Belts run along both sides of a robot's forearm and need a splash-tight cover. One design must serve both sides. Take x forward from the wrist's axis, height out from the forearm's flat side face.

The face is about 91 mm tall and ends in a half circle round the wrist's axis. Its M4 threads lie at x −325, −209 and −73, each 41 mm above and below the middle, and at x 41.5 on the middle. At x −335 the forearm steps out to height 21, with a flat crown 40 mm tall and flanks that slope to it from height 8, where the section is still 91 mm tall, its corners rounded to 5 mm; the cover should run on flush from there. A gasket 0.85 mm thick when squeezed lies between.

Pulleys 26 mm across reach height 15.2 at x 0, and at −114 or −204. On one side a strap 68 mm tall and 2 mm thick lies across the face at x −310 to −294, with screw heads up to height 6. Knocks and coolant are normal. We need 800 a year.

Height is tight: 21 mm outside and pulleys at 15.2 inside. A crown 4 mm thick puts the inner face at 17 and leaves 1.8 mm over the pulleys. The shell is symmetrical about its middle, so it fits either side.

I cast it in A356 in sand. The shape has sloping flanks and a rounded nose that sheet would not follow without press tools, and 800 a year does not pay for a die. It draws straight off the pattern without undercuts.

Round the sides and nose the casting thickens to a rim about 11 mm wide, faced flat for the gasket; at the step the end wall alone bears on it, 5 mm wide. The rim clears the strap's ends by 0.8 mm. Seven 4.5 mm holes pass the screws. Notches 9 mm wide, open outward, seat the heads 6 mm above the forearm's face, with 5 mm of metal under them, so they hardly stand out from the sloping flank. A gap at the step, 0.5 mm at the forearm's face and 1 mm at the crown because of the draft, keeps the cover from fouling before the gasket is squeezed.

CAD program (build123d, mm):

```python
"""Forearm cover. x runs forward, with the wrist's axis at x = 647; y runs outward, with the forearm's flat side face at y = 50; z = 0 is the middle of its height."""

import math
from dataclasses import dataclass
from build123d import *

def polar(r, angle, about=(0, 0)):
    return about[0] + r * math.cos(math.radians(angle)), about[1] + r * math.sin(math.radians(angle))


PITCH = {3: 0.5, 4: 0.7, 5: 0.8, 6: 1, 8: 1.25, 10: 1.5, 12: 1.75}
CLEARANCE = {3: 3.4, 4: 4.5, 5: 5.5, 6: 6.6, 8: 9, 10: 11, 12: 13.5}
HEADS = {  # across, high, key
    "ISO4762": {3: (5.5, 3, 2.5), 4: (7, 4, 3), 5: (8.5, 5, 4), 6: (10, 6, 5), 8: (13, 8, 6), 10: (16, 10, 8), 12: (18, 12, 10)},
    "ISO7380": {3: (5.7, 1.65, 2), 4: (7.6, 2.2, 2.5), 5: (9.5, 2.75, 3), 6: (10.5, 3.3, 4)},
}
CENTRE = [(0, 0)]


@dataclass
class Screws:
    """Like screws in one pattern; grip is the thickness that they clamp. Cap screws are class 12.9, zinc flake; all without a lock nut go in with thread locker."""

    d: int
    length: float
    grip: float
    spots: list
    kind: str = "ISO4762"

    @property
    def hole(self):
        return CLEARANCE[self.d]

    @property
    def sink(self):
        return math.ceil(HEADS[self.kind][self.d][0] + 1)

    @property
    def depth(self):
        return math.ceil(self.length - self.grip + 3 * PITCH[self.d] + 0.5)


FOREARM = 647
DRAFT = 1.5  # of sand castings
SLOPE = math.tan(math.radians(DRAFT))
GASKET = 0.85
SIDE = [(0, 47), (58, 45.5, 5), (71, 20, 5), (71, 0)]  # a quarter of the forearm's section: across, high, radius
SEAM_X = 312
JOINT_Y = 50
COVER_WALL, COVER_GAP, COVER_SEAT_Y, COVER_NOTCH, COVER_RIM = 4, 0.5, 56, 9, 38
COVER_SCREWS = Screws(4, 14, COVER_SEAT_Y - JOINT_Y, [*[(x, z) for x in (322, 438, 574) for z in (41, -41)], (FOREARM + 41.5, 0)])
DOWN = (Align.CENTER, Align.CENTER, Align.MAX)


def far(y):
    return Plane((0, y, 0), (1, 0, 0), (0, 1, 0))


def on(face, spots=CENTRE, about=(0, 0), turn=0):
    """Places on a face; a spot has the piece's two other coordinates."""
    k = max(range(3), key=lambda i: abs(tuple(face.z_dir)[i]))
    points = [polar(math.hypot(*p), math.degrees(math.atan2(p[1], p[0])) + turn, about) for p in spots]
    return [Plane((*p[:k], tuple(face.origin)[k], *p[k:]), face.x_dir, face.z_dir).location for p in points]


def bore(places, d, depth, lead=0, above=0):
    """Holes from the places down, with a lead-in; above clears cast stock over them."""
    with Locations(*places if isinstance(places, list) else [places]):
        with Locations((0, 0, above)):
            Cylinder(d / 2, depth + above, align=DOWN, mode=Mode.SUBTRACT)
        if lead:
            Cone(d / 2 - lead, d / 2 + lead, 2 * lead, align=DOWN, mode=Mode.SUBTRACT)


def drill(face, screws, about=(0, 0), turn=0, depth=None, sunk=0):
    """Clearance holes from the face under the heads, which may lie sunk in the piece."""
    places = on(face, screws.spots, about, turn)
    bore(places, screws.hole, depth or screws.grip)
    if sunk:
        bore(places, screws.sink, 0, above=sunk)


def outline(points, plane=Plane.XY):
    """A face through the corners (u, v) or (u, v, radius)."""
    edges, ends = [], []
    for before, corner, after in zip(points[-1:] + points[:-1], points, points[1:] + points[:1]):
        p = Vector(*corner[:2])
        if len(corner) == 2 or not corner[2]:
            ends.append((p, p))
            continue
        a, b = (Vector(*before[:2]) - p).normalized(), (Vector(*after[:2]) - p).normalized()
        half = math.acos(a.dot(b)) / 2
        ends.append((p + a * corner[2] / math.tan(half), p + b * corner[2] / math.tan(half)))
        edges.append(Edge.make_three_point_arc(ends[-1][0], p + (a + b).normalized() * corner[2] * (1 / math.sin(half) - 1), ends[-1][1]))
    edges += [Edge.make_line(a[1], b[0]) for a, b in zip(ends, ends[1:] + ends[:1]) if (a[1] - b[0]).length > 1e-6]
    face = Face(Wire(edges))
    return plane * (face if face.normal_at().Z > 0 else -face)


def drafted(face, ahead, behind=0, edge=0, draft=DRAFT):
    """A cast lump that narrows both ways from the face, with rounded ends."""
    with BuildPart(mode=Mode.PRIVATE) as lump:
        for side, high in ((face, ahead), (-face, behind)):
            if high:
                extrude(side, amount=high, taper=draft)
                if edge:
                    fillet(lump.faces().sort_by(Axis((0, 0, 0), side.normal_at()))[-1].edges(), edge)
    return lump.part


def side_body(quarter, start, heel=False, both=True):
    """The forearm's section from start to the wrist's centre, swept round the nose and, if it has one, the heel."""
    half = [(z, y, *r) for y, z, *r in quarter]
    half = half + ([(r, -y, *rest) for r, y, *rest in half[:0:-1]] if both else [(0, half[0][1])])
    with BuildPart(mode=Mode.PRIVATE) as body:
        for way in (1, -1):
            extrude(outline(half, Plane((start, 0, 0), (0, 0, way), (-way, 0, 0))), amount=FOREARM - start, dir=(1, 0, 0))
        revolve(outline(half, Plane((FOREARM, 0, 0), (0, 0, 1), (-1, 0, 0))), Axis((FOREARM, 0, 0), (0, 1, 0)), 180)
        if heel:
            revolve(outline(half, Plane((start, 0, 0), (0, 0, 1), (-1, 0, 0))), Axis((start, 0, 0), (0, -1, 0)), 180)
    return body.part


COVER_CAST_Y = JOINT_Y + GASKET - 2


def cover_form():
    """As the cover on the forearm's +y side; its rim has stock."""
    with BuildPart() as form:
        add(side_body([(COVER_CAST_Y, SIDE[1][1] + 0.25), *SIDE[1:]], SEAM_X - 2, both=False))
        split(bisect_by=Plane((SEAM_X + COVER_GAP, JOINT_Y, 0), z_dir=(1, -SLOPE, 0)))
    return form.part


def cover_core():
    roof, r, start = SIDE[-1][0] - COVER_WALL, COVER_RIM - 3, SEAM_X + COVER_GAP + COVER_WALL + 1
    with BuildPart() as core:
        add(side_body([(COVER_CAST_Y, r), (COVER_SEAT_Y + 3, r - 0.5, 3), (roof, SIDE[2][1] - 1, 3), (roof, 0)], SEAM_X, both=False))
        split(bisect_by=Plane((start, COVER_CAST_Y, 0), z_dir=(1, -2 * SLOPE, 0)))
        add(drafted(core.faces().sort_by(Axis.Y)[0], 15, draft=3))
    return core.part


with BuildPart() as cover:
    add(cover_form())
    add(cover_core(), mode=Mode.SUBTRACT)
    split(bisect_by=far(JOINT_Y + GASKET))
    drill(far(COVER_SEAT_Y), COVER_SCREWS)
    with BuildSketch(far(COVER_SEAT_Y)):
        for x, z in COVER_SCREWS.spots:
            with Locations(Location((x, z), math.copysign(90, z) if z else 0)):
                SlotCenterPoint((COVER_NOTCH, 0), (0, 0), COVER_NOTCH)
    extrude(amount=20, mode=Mode.SUBTRACT)

result = cover.part
```
